Top deck of one tier in a stacked hexagonal tower. Datum: tower axis and the deck's upper face; x right, y rearward.

- Below: four pillars with M2.5 threads at (±22.5, -95.5) and (±56, 97), each pulling up to 80 N. Screw heads must be flush.
- Above: the next tier's 2 mm floor, screwed down from above by six M4, radius 100 mm from 0°. Under it, cable grommets reach 58.5 mm from the axis and stand 2 mm proud. The topmost deck carries a 2 mm lid instead, held by the screws into the pillars.
- Covers and walls, 1.5 mm thick with outsides 112 mm out, need M3 threads 8 mm below the datum: ±22.5 mm at the front face, ±45 mm at the rear face and both rear side faces.
- Walls slide on from the side, and at the end 1.4 mm inward and 2 mm rearward at once. They reach round onto the rear face, to 52.6 mm from its middle. Their notches are 16 mm wide at ±46 mm in front and 96 mm wide on the front side faces.
- Four per tower, 800 a year.

Flush M2.5 heads settle the thickness. Their countersinks are 1.35 mm deep, so a 2 mm sheet keeps 0.65 mm below them; 1.5 mm would leave almost nothing. The deck is laser-cut 5052-H32, folded, then drilled and countersunk.

The M3 threads have to face outward. Four lugs are folded down for them, one 56 mm wide at the front and three of 100 mm at the rear faces. They are 14 mm high and have 4.2 mm holes for press nuts, 8 mm from the upper face. The six M4 joints also get press nuts, in 5.4 mm holes, so the next floor is screwed down from above alone.

A 130 mm hole in the middle clears the grommets by 6.5 mm all round and lets tubes and cables through.

Tongues 13.6 and 93.6 mm wide lie in the walls' notches with 1.2 mm on each side, enough for a wall to slip on aslant: it meets the front tongues only in its last 1.5 mm rearward, and moves 1.05 mm sideways meanwhile. On the side faces it moves 0.7 mm along the tongue.

The model, in CadQuery:

```python
"""Tier roof, drawn upside down: its upper face is on z = 0, and the lugs rise to +z. The strip is the front cover, the door the rear one."""

import math
import cadquery as cq

CLEAR = {2.5: 2.9, 3: 3.4, 4: 4.5, 5: 5.5, 6: 6.3, 8: 8.3, 16: 16.3}  # clearance holes by thread; from M6 on, for panel fittings
SINK = 2.24  # ISO 10642 head, in diameters
CLINCH = {3: (4.2, 6.3, 1.5), 4: (5.4, 7.9, 2)}  # press nuts: hole, body, height
WALL_T = 1.5
RELIEF = 1.5
PLAY = 0.3  # round a plate inside its wall
TOWER_A = 112
DECK_T = 2
TONGUE_PLAY = 1.2
TOWER_TABS = [(0, u, 13) for u in (-46, 46)] + [(60 * k, 0, 93) for k in (1, 5)]
STRIP_SCREW_U = 22.5
STRIP_SCREW_Z = 8
DOOR_SCREW_U = 45
COVERS, WALL_LUGS = [(0, 56, STRIP_SCREW_U), (3, 100, DOOR_SCREW_U)], [(k, 100, DOOR_SCREW_U) for k in (2, 4)]  # face, width, screws
LUGS, LUG_H = COVERS + WALL_LUGS, 14  # on the decks, behind strip, door and the two rear side faces
RETURN_A = 101
PILLAR = 8
REAR_PILLAR_R = 112
JOINT_R = 100  # six M4 between tiers
ROOF_HOLE = 130


def polar(r, angle):
    return r * math.cos(math.radians(angle)), r * math.sin(math.radians(angle))


def on_face(body, angle):
    """Turns what is drawn at the front face to the face at angle."""
    return body.rotate((0, 0, 0), (0, 0, 1), angle)


DECK_SCREWS = [(side * STRIP_SCREW_U, WALL_T + PILLAR / 2 - RETURN_A) for side in (-1, 1)] + [polar(REAR_PILLAR_R, angle) for angle in (60, 120)]


def notch(width, depth, slit, t):
    """What is cut from an edge along x, into +y, to free a tab whose bend ends at depth."""
    x = width / 2
    return (
        cq.Workplane("XY")
        .moveTo(-x - slit, -depth)
        .lineTo(x + slit, -depth)
        .lineTo(x + slit, depth)
        .threePointArc((x + slit / 2, depth + slit / 2), (x, depth))
        .lineTo(-x, depth)
        .threePointArc((-x - slit / 2, depth + slit / 2), (-x - slit, depth))
        .close()
        .extrude(t)
    )


def lug(t, width, screw_u, hole):
    """A square bend with an inside radius of t, and its screw holes, at the front face."""
    edge = (0, WALL_T - TOWER_A, 0)
    inner = 2 * t - t * math.sqrt(0.5)
    outer = 2 * t - 2 * t * math.sqrt(0.5)
    body = (
        cq.Workplane("YZ", origin=edge)
        .moveTo(2 * t, 0)
        .lineTo(3 * t, 0)
        .lineTo(3 * t, t)
        .lineTo(2 * t, t)
        .threePointArc((inner, inner), (t, 2 * t))
        .lineTo(t, LUG_H)
        .lineTo(0, LUG_H)
        .lineTo(0, 2 * t)
        .threePointArc((outer, outer), (2 * t, 0))
        .close()
        .extrude(width / 2, both=True)
    )
    holes = (
        cq.Workplane("XZ", origin=edge)
        .pushPoints([(-screw_u, STRIP_SCREW_Z), (screw_u, STRIP_SCREW_Z)])
        .circle(hole / 2)
        .extrude(-t)
    )
    return body.cut(holes)


def deck_plate(t):
    """The flat part of a deck, up to the bends of its lugs. The rear edge is set back from corner to corner, where the walls' ends pass it."""
    corner_r = (TOWER_A - WALL_T - PLAY) / math.cos(math.radians(30))
    plate = (
        cq.Workplane("XY")
        .polyline([polar(corner_r, angle) for angle in range(0, 360, 60)])
        .close()
        .extrude(t)
        .edges("|Z")
        .fillet(2)
    )
    for angle, u, width in TOWER_TABS:
        tab = (
            cq.Workplane("XY")
            .box(width + 2 * (RELIEF - TONGUE_PLAY), 2 * WALL_T, t, centered=(True, True, False))
            .edges("|Z")
            .fillet(0.5)
            .translate((u, WALL_T - TOWER_A, 0))
        )
        plate = plate.union(on_face(tab, angle))
    for face, width, _ in LUGS:
        plate = plate.cut(on_face(notch(width, 2 * t, t, t).translate((0, WALL_T - TOWER_A, 0)), 60 * face))
    rear = cq.Workplane("XY").center(0, TOWER_A - WALL_T).rect(2 * TOWER_A, 4 * t).extrude(t)
    return plate.cut(rear)


def deck(t, lug_hole):
    """A tier's floor or roof, its outer face on z = 0, with the lugs that take the screws of strip, door and walls."""
    part = (
        deck_plate(t)
        .faces(">Z")
        .workplane(origin=(0, 0, 0))
        .hole(ROOF_HOLE)
        .polarArray(JOINT_R, 0, 360, 6)
        .hole(CLINCH[4][0])
    )
    for face, width, screw_u in LUGS:
        part = part.union(on_face(lug(t, width, screw_u, lug_hole), 60 * face))
    # seen from below, y is reversed
    return (
        part.faces("<Z")
        .workplane(origin=(0, 0, 0))
        .pushPoints([(x, -y) for x, y in DECK_SCREWS])
        .cskHole(CLEAR[2.5], 2.5 * SINK, 90)
    )


result = deck(DECK_T, CLINCH[3][0])
```
